This cover closes the right side of a treadmill's drive bay, in line with the tread behind it, and carries one edge of a plastic hood.

Datum: the side beam's centre line (x, outward), the tread's front edge (y, forward) and the tread's top (z).
- Beam top: 2 mm below datum, from x -40 to 40, with M5 seats at x 0 and y 50, 208 and 378
- Another M5 seat faces outward at y 360, z -110, its face at x 63
- Tread: inner edge x -65, outer face x 65, lower edge z -125
- A fascia stands across the machine with its rear face at y 28
- Front panel: outer face y 508; its top flange ends at x -36
- Hood: M4 screws from above at x 53, y 68 and 278

It must stand kicks and disinfectant, and come off for service. 100 a year.

One folded sheet does it: 2 mm mild steel, laser-cut, bent once and powder coated. The thickness brings its top level with the tread, since the beam lies 2 mm lower.

It is 506 mm long and starts 2 mm ahead of the tread. The top reaches in to x -35. Over the first 28 mm it widens to x -65, so the tread's inner edge runs on to the fascia. The skirt folds down 125 mm at the outer edge, with a 2 mm inside radius.

Three 5.5 mm holes meet the beam's seats, and one low in the skirt stops it from drumming or being pushed in.

The hood's screws fall outside the beam, where there is only sheet. Two 5.4 mm holes take pressed-in M4 clinch nuts there, because 2 mm of steel would hold under three turns of thread.

The part in build123d (millimetres):

```python
"""Right side cover. y = 0 is its rear edge, 2 ahead of the tread's front edge; x and z are the brief's."""

import math
from build123d import *

CLEAR = {3: 3.4, 4: 4.5, 5: 5.5, 6: 6.6, 8: 9, 10: 11, 12: 13}  # clearance holes
WIDTH, FRONT_Y = 1000, 2130
TREAD_Z = 210
TREAD_X = 370
SKIRT_Z = 85
SHEET = 2
COVER_X, COVER_Y, COVER_SCREW_YS = 400, 1624, (1672, 1830, 2000)
HEM_SCREW_Y = 1982
SIDE_BEAM = (80, 100, 2, 4)
BEAM_X = 435
BEAM_TOP = TREAD_Z - SHEET
BEAM_BOTTOM = BEAM_TOP - SIDE_BEAM[1]
STUD_D = 16
HOOD_SCREWS = [(s * 488, y) for s in (-1, 1) for y in (1690, 1900)] + [(s * 250, FRONT_Y - 13) for s in (-1, 1)]
FASCIA_Y = 1650
SIDES = (-1, 1)
UP = (0, 0, 1)
DOWN = (0, 0, -1)
RIGHT = (1, 0, 0)
LEFT = (-1, 0, 0)
LOW = (Align.CENTER, Align.CENTER, Align.MIN)


def at(point, up=UP, x=None):
    """The place whose z axis points along up."""
    return Plane(origin=point, x_dir=x, z_dir=up).location


def polar(r, angle):
    return r * math.cos(math.radians(angle)), r * math.sin(math.radians(angle))


def ribbon(moves, t, start=(0, 0), heading=0, plane=Plane.XY):
    """A strip seen edge-on. A number is a straight run, (angle, radius) a bend to the left, both along its middle."""
    here, left = Vector(start), lambda a: Vector(polar(1, a + 90))
    with BuildSketch(plane) as sketch:
        with BuildLine():
            Line(here + left(heading) * t / 2, here - left(heading) * t / 2)
            for move in moves:
                if isinstance(move, tuple):
                    angle, r = move[0], math.copysign(move[1], move[0])
                    centre = here + left(heading) * r
                    for side in SIDES:
                        ThreePointArc(*[centre - left(heading + angle * k) * (r + side * t / 2) for k in (0, 0.5, 1)])
                    heading += angle
                    here = centre - left(heading) * r
                else:
                    there = here + Vector(polar(move, heading))
                    for side in SIDES:
                        Line(here + left(heading) * side * t / 2, there + left(heading) * side * t / 2)
                    here = there
            Line(here + left(heading) * t / 2, here - left(heading) * t / 2)
        make_face()
    return sketch.sketch


def lip(middle, out, down, length, depth, t, wings=(0, 0)):
    """Folds a flange at radius t. middle: on the outer face, where the bend starts; wings widen its flat part at each end."""
    plane = Plane(origin=middle, x_dir=out, z_dir=Vector(out).cross(Vector(down)))
    extrude(ribbon([(90, 1.5 * t), depth - 2 * t], t, (0, t / 2), plane=plane), amount=length / 2, both=True)
    for side, wing in zip(SIDES, wings):
        if wing:
            with Locations(plane.location * Pos(1.5 * t, t + depth / 2, side * (length + wing) / 2)):
                Box(t, depth - 2 * t, wing)


def drill(points, way, d, depth):
    with Locations(*[at(p, way) for p in points]):
        Cylinder(d / 2, depth, align=LOW, mode=Mode.SUBTRACT)


def holes(points, d):
    """Holes in the sketch that is open."""
    with Locations(*points):
        Circle(d / 2, mode=Mode.SUBTRACT)


SKIRT = TREAD_Z - SKIRT_Z
FOLD = 2 * SHEET  # from an outer face to the start of its bend
CLINCH_HOLE = 5.4
side = 1

edge, length = WIDTH / 2 - BEAM_X - FOLD, FRONT_Y - COVER_Y
with BuildPart() as cover:
    with BuildSketch():
        with Locations((edge, 0)):
            Rectangle(edge + BEAM_X - COVER_X, length, align=(Align.MAX, Align.MIN))
            Rectangle(edge + BEAM_X - TREAD_X, FASCIA_Y + SHEET - COVER_Y, align=(Align.MAX, Align.MIN))  # carries the tread's edge on to the fascia
        holes([(0, y - COVER_Y) for y in COVER_SCREW_YS], CLEAR[5])
        holes([(x - BEAM_X, y - COVER_Y) for x, y in HOOD_SCREWS if x > COVER_X], CLINCH_HOLE)
    extrude(amount=-SHEET)
    lip((edge, length / 2, 0), RIGHT, DOWN, length, SKIRT, SHEET)
    drill([(edge + FOLD, HEM_SCREW_Y - COVER_Y, BEAM_BOTTOM - STUD_D / 2 - TREAD_Z)], LEFT, CLEAR[5], SHEET)
    if side < 0:
        mirror(about=Plane.YZ, mode=Mode.REPLACE)

result = cover.part
```
